- A quadcopter's lower deck is 2.5 mm laminate, and its tail edge gets knocked on landing. This part lies under that edge, takes knocks from behind before the deck does and can be replaced. 3,000 are needed a year.
- Datum: craft's centre, x to the tail, y across. Sizes in mm.
- Two M3 screws at (86, ±9.8) come up from below through this part and the deck into posts. Their heads are 1.65 high and bear on this part.
- The deck's tail reaches x = 91 at y = ±9 and y = ±14.5 at its sides, with a notch to x = 85 on the centre line.
- The ground is 4.8 below the deck's underside. The heads must clear it by at least 1.

Height decides the thickness. Of the 4.8 mm under the deck, the screw heads take 1.65 mm and the ground clearance at least 1 mm. A 1.5 mm plate leaves 1.65 mm of clearance.

I use phenolic laminate, routed from sheet: it is light and needs no tool of its own. The outline follows the deck's tail about 1 mm outside it, so a knock from behind meets this piece before the deck. It follows the deck's notch too, to x = 86.

It runs forward only to x = 80, enough to surround the two 3.2 mm holes with more than 4 mm of material on that side. The post screws hold it, so it needs no fixings of its own and comes off with two screws.

The part in build123d (millimetres):

```python
"""Rear lip."""

import math
from build123d import *

LIP_T = 1.5
REAR_POST = (86, 9.8)
M3_HOLE = 3.2
REAR_LIP = [(80, 14.7, 2), (88.5, 15.4, 3), (92.5, 9, 2), (86, 3.5, 3)]


def bend(before, p, after, r):
    """Start, middle and end of the arc that rounds the corner p."""
    a, b = (before - p).normalized(), (after - p).normalized()
    half = math.radians(a.get_angle(b)) / 2
    run = r / math.tan(half)
    return (p + a * run, p + (a + b).normalized() * (r / math.sin(half) - r), p + b * run) if run > 1e-6 else (p,)


def outline(corners, radius=0):
    """A face through corners (x, y) or (x, y, radius), each rounded by its radius."""
    points = [Vector(*c[:2]) for c in corners]
    arcs = [bend(points[k - 1], points[k], points[(k + 1) % len(points)], c[2] if len(c) > 2 else radius) for k, c in enumerate(corners)]
    edges = [Edge.make_three_point_arc(*arc) for arc in arcs if len(arc) == 3]
    edges += [Edge.make_line(arcs[k - 1][-1], arc[0]) for k, arc in enumerate(arcs)]
    face = Face(Wire(edges))
    return face if face.normal_at().Z > 0 else -face


def flip(corners, sx=1, sy=-1):
    return [(sx * c[0], sy * c[1], *c[2:]) for c in corners]


def both_sides(half):
    """One half's corners, and their mirror image across the centre line."""
    return list(half) + flip([c for c in reversed(half) if c[1] != 0])


def pair(spot):
    return [spot, *flip([spot])]


half = REAR_LIP
post = REAR_POST

with BuildPart() as plate:
    with BuildSketch():
        add(outline(both_sides(half)))
        with Locations(*pair(post)):
            Circle(M3_HOLE / 2, mode=Mode.SUBTRACT)
    extrude(amount=LIP_T)

result = plate.part
```
